Where a post and a rail of our welded steel cabinet meet, their rounded edges leave an untidy hole in the corner of each panel opening. I need a piece that closes it and gives the opening a round corner.

Take the opening's corner as zero, with the post along one axis and the rail along the other. Their outer faces are flush. The post's edge is rounded R10, the rail's R6. The panel in the opening has an R9 corner, centred 12 to 13.5 mm from both members, and its folded flanges start no nearer than 12.5 mm to zero. Keep about 1 mm clear of it.

It carries no load. The outside is seen, and is painted with the frame. There are four openings with four corners each, left- and right-handed: 3,200 pieces a year.

A small filler in S235, welded in flush with the outside and dressed before painting.

Thickness comes from the post. Its flat begins 10 mm behind the outer face, so a thinner piece would touch only the rounding. At 12 mm it has 2 mm of flat to bear on, and more on the rail.

In outline it is an 11.5 mm square with an R9.5 arc cut from the inner corner. It ends 1 mm short of the panel's flanges and stays more than 1 mm off its R9 corner. The arc stops 2 mm from each member. Run out fully, it would leave feather edges that burn away in the weld.

The shape is the same about its diagonal, so one piece fits all sixteen corners. At this count it is laser-cut from plate with no further machining.

CAD program (CadQuery, mm):

```python
"""Frame corner. It is welded into a corner of an opening, flush with the outside, and dressed. It reaches past the tubes' round edges to their flats."""

import cadquery as cq

POST_CAP = 12
CORNER_R, CORNER_LAND, CORNER_PLATE = 9.5, 2, POST_CAP  # doors, end panels and their openings have round corners

reach = CORNER_LAND + CORNER_R
result = (
    cq.Workplane("XY")
    .rect(reach, reach, centered=False)
    .extrude(-CORNER_PLATE)
    .cut(cq.Workplane("XY").center(reach, reach).circle(CORNER_R).extrude(-CORNER_PLATE))
)
```
